- Stops goods from sliding off a pallet into a lift truck's mast. It rises with the forks. Datum: x = 0 at the load's face, x toward the mast; z from the floor, forks down.
- Below: a heel plate 30 mm thick, its top at z = 265 and its face at x = 0.
- Behind: two upright plates, 25 mm thick, centred 207.5 mm to each side. Their front edges are at x = 4 and their tops at z = 460; the corner between the two is cut off, 6 mm at 45°, which leaves room for a fold's inside radius.
- A fixed panel stands at x = 58; the rest passes it at every lift.
- A depth camera looks out at mid-width, z = 290. Its window is 65 × 19 mm and 3 mm proud of its case; its M4 screws are 42 mm to each side.
- Load: up to 1.8 kN, spread over the width, as 1,500 kg brakes at 1.2 m/s².
- Needed: 100 a year.

Goods press on the sheet between the two upright plates, 390 mm apart. As a free strip 4 mm thick and 199 mm high, less 20 mm for the camera's slot, it would see 1,800 × 390 / 8 / 477 = 184 MPa. S235 bears that, and the weld below and the fold above share the load.

The rest is laser cut and folded once. The upright stands on the heel plate, with its face in line at x = 0. The top flange lies on the upright plates at z = 460 and covers the gap toward the mast. It is 48 mm deep, so 10 mm remain to the fixed panel. The width is 460 mm.

The camera looks through a 66 × 20 slot. Its window ends 1 mm behind the face, out of reach of sliding goods. The M4 holes are countersunk from the load's side for the same reason.

The part in FreeCAD (millimetres):

```python
"""Back rest."""

import math

import FreeCAD as App
import Part
from FreeCAD import Vector

CLEAR = {3: 3.4, 4: 4.5, 5: 5.5, 6: 6.6, 8: 9, 10: 11, 16: 17.5}  # clearance holes, ISO 273 medium
SINK = {4: 9, 5: 11.3, 6: 13.5, 8: 18, 10: 22.5, 16: 33.7}  # countersinks for ISO 10642
HEEL_TOP = 265
REST_T, REST_HALF, REST_DEPTH = 4, 230, 48
CARRIER_TOP = 460
CAMERA_Z, CAMERA_BOLTS = 290, [(-42, 0), (42, 0)]  # it sees the floor from 530 mm behind the heel


def folded(depth, top, bottom, thickness, radius):
    """Section of a folded sheet: its outer face runs along the top and down x = 0; radius is inside."""
    y = -REST_HALF
    bend = radius + thickness
    cx, cz = bend, top - bend

    def corner(r):
        d = r * math.sqrt(0.5)
        return [Vector(cx, y, cz + r), Vector(cx - d, y, cz + d), Vector(cx - r, y, cz)]

    outer, inner = corner(bend), corner(radius)
    outer_end, inner_end = Vector(depth, y, top), Vector(depth, y, top - thickness)
    outer_heel, inner_heel = Vector(0, y, bottom), Vector(thickness, y, bottom)
    return Part.Face(Part.Wire([
        Part.makeLine(outer_end, outer[0]),
        Part.Arc(outer[0], outer[1], outer[2]).toShape(),
        Part.makeLine(outer[2], outer_heel),
        Part.makeLine(outer_heel, inner_heel),
        Part.makeLine(inner_heel, inner[2]),
        Part.Arc(inner[2], inner[1], inner[0]).toShape(),
        Part.makeLine(inner[0], inner_end),
        Part.makeLine(inner_end, outer_end),
    ]))


def slot(length, width, z):
    """Face of a slot along y, in the plane x = 0."""
    r = width / 2
    h = length / 2 - r
    a, b = Vector(0, -h, z - r), Vector(0, h, z - r)
    c, d = Vector(0, h, z + r), Vector(0, -h, z + r)
    return Part.Face(Part.Wire([
        Part.makeLine(a, b),
        Part.Arc(b, Vector(0, h + r, z), c).toShape(),
        Part.makeLine(c, d),
        Part.Arc(d, Vector(0, -h - r, z), a).toShape(),
    ]))


top = CARRIER_TOP + REST_T
rest = folded(REST_DEPTH, top, HEEL_TOP, REST_T, REST_T).extrude(Vector(0, 2 * REST_HALF, 0))
rest = rest.cut(slot(66, 20, CAMERA_Z).extrude(Vector(REST_T, 0, 0)))

hole_r, sink_r = CLEAR[4] / 2, SINK[4] / 2
for y, z in CAMERA_BOLTS:
    place = Vector(0, y, CAMERA_Z + z)
    rest = rest.cut(Part.makeCylinder(hole_r, 2 * REST_T, place, Vector(1, 0, 0)))
    rest = rest.cut(Part.makeCone(sink_r, hole_r, sink_r - hole_r, place, Vector(1, 0, 0)))

result = rest.removeSplitter()
Part.show(result)
```
